This plate closes the back of a phone clamp and is also the pivot on which the clamp rolls on its arm. Datum: clamp middle, and the frame's back at z = 0; the arm is toward +z.

- Frame: back 23.4 wide, y −35.5 to 25; 2.2 × 6.5 pan head tapping screws at (0, 20.3) and (0, −16), bosses 1.6 deep. Middle cavity 7.8 wide, 3.1 deep. Springs 4.2 across at x ±7.5 must stay in; 2.2 rods, 2.25 deep, run in slots from y 21 to 25.
- Roll axis: (0, 7). Arm: face at z 2.0, hole 11.2 across.
- A washer at z 4.6, under a 2.9 × 8 tapping screw, pulls with a constant 44 N.
- Detent: 2.5 ball and 2.4 spring, 8.9 below the axis, spring standing on the cavity's floor.
- Opening the clamp puts 0.78 N·m on the pivot.
- Indoors; 100,000 yearly.

A constant 44 N and repeated hand loads act on a thin plate, so it is moulded in PA6 with 30% glass, which is much stiffer than ABS and creeps less.

The plate is 1.4 mm thick and shuts the spring channels. Two small ribs reach in at y 21 to 25 and close the rods' slots. A disc 21.6 mm across bears on the arm, and an 11 mm spigot runs in its hole and ends at z 4.6, where the washer sits. The screw's boss goes on into the cavity, which lets the screw in by about 7 mm.

0.78 N·m over screws 36.3 mm apart is 21 N each. At the disc's edge, 12 mm from the lower screw, that bends the plate with 260 N·mm. Two ribs, 2.7 mm high, run between the screws inside the cavity, and the section sees about 25 MPa.

A 2.75 mm bore guides the ball and its spring to within 0.4 mm of the frame's floor.

The part in FreeCAD (millimetres):

```python
"""Clamp cover. Here the arm is toward -z, and the frame's back lies at z = -3.8: the brief's z is -3.8 less this z."""

import FreeCAD as App
import Part
from FreeCAD import Vector
from math import radians, tan

DRAFT = 0.6  # degrees, on the walls along a pull
RIB = 1.2
LEAD_IN = 0.3
SLIP, SHELL_SLIP = 0.1, 0.2  # play of one moulding in another, small and large
PILOT_LARGE, CLEARANCE = 2.35, 2.5
BOSS_D = 4.6
ROLL_Z = 192.2
DISC_FRONT = 7.6
DISC_WEB = 1.6
ROLL_SPIGOT_D = 11.0
ROLL_BOSS_D = 6.2
WAVE_GAP = 0.7
SHIM_T = 0.3
DETENT_R = 8.9
BALL_D = 2.5
CLAMP_Z, CLAMP_BACK_Y = 185.2, 1.8
SEAM_Y = 25.0
SPINE_END = 35.6
FLOOR_TOP = 0.5
ROD_X, ROD_Z, CHANNEL_D, BLOCK_Y = 7.5, -1.55, 4.5, 21.0
SPINE_HALF, SPINE_Z, COVER_T, ROLL_HUB_D = 11.7, -3.8, 1.4, 21.6
COVER_SCREWS, COVER_SEAT_Z = [(0.0, 20.3), (0.0, -16.0)], -3.6
ROD_D = 2.2


def lean(height, angle=DRAFT):
    """How far a drafted wall moves over a height."""
    return abs(height) * tan(radians(angle))


def block(x0, x1, y0, y1, start, end, draft=DRAFT):
    """A rectangular block from one level to another; it narrows toward the end by the draft."""
    wires = []
    for z, inset in ((start, 0), (end, lean(end - start, draft))):
        a, b, c, d = x0 + inset, x1 - inset, y0 + inset, y1 - inset
        wires.append(Part.makePolygon([Vector(a, c, z), Vector(b, c, z), Vector(b, d, z), Vector(a, d, z), Vector(a, c, z)]))
    return Part.makeLoft(wires, True, True)


def disc(d, place, start, end, draft=DRAFT):
    """A round block from one level to another; it narrows toward the end by the draft."""
    x, y = place
    return Part.makeCone(d / 2, d / 2 - (end - start) * tan(radians(draft)) * (1 if end > start else -1),
                         abs(end - start), Vector(x, y, start), Vector(0, 0, end - start))


def both_sides(shape):
    return [shape, shape.mirror(Vector(0, 0, 0), Vector(1, 0, 0))]


COVER_Z, HUB_FACE_Z, ROLL_Y = SPINE_Z - COVER_T, CLAMP_BACK_Y - DISC_FRONT, ROLL_Z - CLAMP_Z
SPIGOT_END_Z, COVER_BOSS_Z, COVER_RIB_Z = HUB_FACE_Z - DISC_WEB - SHIM_T - WAVE_GAP, COVER_SEAT_Z + COVER_T, FLOOR_TOP - RIB - 0.4
CORE_HALF = ROD_X - CHANNEL_D / 2 - 1.35


def make_clamp_cover():
    roll, ball, spigot, boss = (0, ROLL_Y), (0, ROLL_Y - DETENT_R), ROLL_SPIGOT_D / 2, ROLL_BOSS_D / 2
    cover = block(-SPINE_HALF, SPINE_HALF, lean(SPINE_Z, 1) - SPINE_END, SEAM_Y - SLIP, SPINE_Z, COVER_Z, 4)

    lead_z = SPIGOT_END_Z + LEAD_IN
    added = [
        disc(ROLL_HUB_D, roll, COVER_Z, HUB_FACE_Z),
        Part.makeCone(spigot - LEAD_IN, spigot, LEAD_IN, Vector(0, ROLL_Y, SPIGOT_END_Z)),
        Part.makeCylinder(spigot, SPINE_Z - lead_z, Vector(0, ROLL_Y, lead_z)),
        Part.makeCylinder(boss, COVER_RIB_Z - SPINE_Z, Vector(0, ROLL_Y, SPINE_Z)),
    ]
    (_, top), (_, bottom), rib_x = *COVER_SCREWS, CORE_HALF - SHELL_SLIP
    added += both_sides(block(rib_x - RIB, rib_x, bottom + 1.8, top - 1.8, SPINE_Z, COVER_RIB_Z))  # carry the roll hub's moment to the screws
    added += [disc(2 * CORE_HALF - 0.6, p, SPINE_Z, COVER_BOSS_Z) for p in COVER_SCREWS]
    added.append(disc(ROLL_BOSS_D, ball, SPINE_Z, COVER_RIB_Z))
    added += both_sides(block(ROD_X - ROD_D / 2, ROD_X + ROD_D / 2, BLOCK_Y + 0.2, SEAM_Y - 0.3, SPINE_Z, ROD_Z - ROD_D / 2 - 0.1))  # close the rods' slots
    cover = cover.multiFuse(added).removeSplitter()

    # the groove between the roll's spigot and its screw boss
    groove = disc(ROLL_SPIGOT_D - 2 * RIB, roll, SPIGOT_END_Z, HUB_FACE_Z)
    cover = cover.cut(groove.cut(disc(ROLL_BOSS_D, roll, SPIGOT_END_Z, HUB_FACE_Z, -DRAFT)))

    for x, y in COVER_SCREWS:
        cover = cover.cut(disc(BOSS_D + 0.1, (x, y), COVER_Z, COVER_SEAT_Z))
        cover = cover.cut(Part.makeCylinder(CLEARANCE / 2, COVER_BOSS_Z - COVER_SEAT_Z, Vector(x, y, COVER_SEAT_Z)))

    # cored hole for a tapping screw, with a lead-in
    pilot = PILOT_LARGE / 2
    cover = cover.cut(Part.makeCone(pilot + LEAD_IN, pilot, LEAD_IN, Vector(0, ROLL_Y, SPIGOT_END_Z)))
    cover = cover.cut(Part.makeCone(pilot, pilot - lean(COVER_RIB_Z - SPIGOT_END_Z), COVER_RIB_Z - lead_z, Vector(0, ROLL_Y, lead_z)))

    cover = cover.cut(disc(BALL_D + 0.25, ball, HUB_FACE_Z, COVER_RIB_Z))  # the detent's spring stands on the frame's floor
    return cover.removeSplitter()


result = make_clamp_cover()
Part.show(result)
```
